- Port one of two counter-rotating propellers on a 1.2 m survey boat; left-handed.
- Datum: the hub's middle, on the shaft's axis.
- Shaft: 4.95 mm. The hub fills the 20 mm between a driving hub forward and a 9 mm washer aft.
- Drive: two lugs on the 14 mm driving hub, in line across the shaft, each 2.9 mm wide and 3 mm high.
- Guard ring: 66 mm bore.
- Duty: 22 N at 2.3 m/s and 5,150 rpm for 0.2 N m; 33 N at rest for 0.27 N m; 0.7 N m at the motor's peak. It also runs astern.
- Weed and grit in fresh water; replaced on the bank.
- 40 a year.

Forty left-handed propellers a year don't justify a mould, so this one is printed in nylon powder. PA12 is tough enough for grit, and only the bore is reamed, to 5 mm.

Three blades reach just under 60 mm across, which leaves about 3 mm to the ring. The pitch is 54 mm. The sections are ellipses with both tips trimmed, alike fore and aft because the propeller also runs astern. The trim leaves a narrow land that prints whole.

The blades thicken to about 3.8 mm at the 14 mm hub. At rest each carries about 12 N, 14 mm out from the root: 170 N mm / 21 mm³ = 8 MPa.

Torque enters by a slot across the forward face, 3.4 mm wide and deep, which gives the lugs room for a printed face. At 0.7 N m each lug presses with about 70 N on 12 mm², or 6 MPa. The hub tapers aft towards the washer.

CAD program (build123d, mm):

```python
"""Port propeller."""

import math
from build123d import *

PRINT_PLAY = 0.4  # room for a printed face
DOWN = (Align.CENTER, Align.CENTER, Align.MAX)
PROP_PITCH, BLADES, HUB_D, HUB_L = 54, 3, 14, 20
BLADE_TRIM = 0.3  # off each chord: it leaves a land on both edges
BLADE_ROWS = [(5, 14, 4.6), (12, 18, 2.8), (19, 23, 2.2), (25, 20, 1.7), (28.5, 12, 1.4), (29.8, 5, 1.2)]  # radius, chord, thickness
BORE = 5
LUG_H = 3
SLOT_W = 3
hand = -1

sections = []
for r, chord, thick in BLADE_ROWS:
    angle = hand * math.degrees(math.atan(PROP_PITCH / (2 * math.pi * r)))
    with BuildSketch(Plane.YZ.offset(r).rotated((angle, 0, 0)), mode=Mode.PRIVATE) as section:
        Ellipse(chord / 2, thick / 2)
        Rectangle(chord - BLADE_TRIM, 2 * thick, mode=Mode.INTERSECT)
    sections.append(section.sketch)
with BuildPart(mode=Mode.PRIVATE) as blade:
    loft(sections)
with BuildPart() as prop:
    Cylinder(HUB_D / 2, HUB_L, rotation=(0, 0, 180 / BLADES))
    chamfer(prop.edges().sort_by(Axis.Z)[0], 4, 2, reference=prop.faces().filter_by(GeomType.CYLINDER)[0])
    with PolarLocations(0, BLADES):
        add(blade.part)
    Hole(BORE / 2)
    with Locations((0, 0, HUB_L / 2)):
        Box(SLOT_W + PRINT_PLAY, 2 * HUB_D, LUG_H + PRINT_PLAY, align=DOWN, mode=Mode.SUBTRACT)

result = prop.part
```
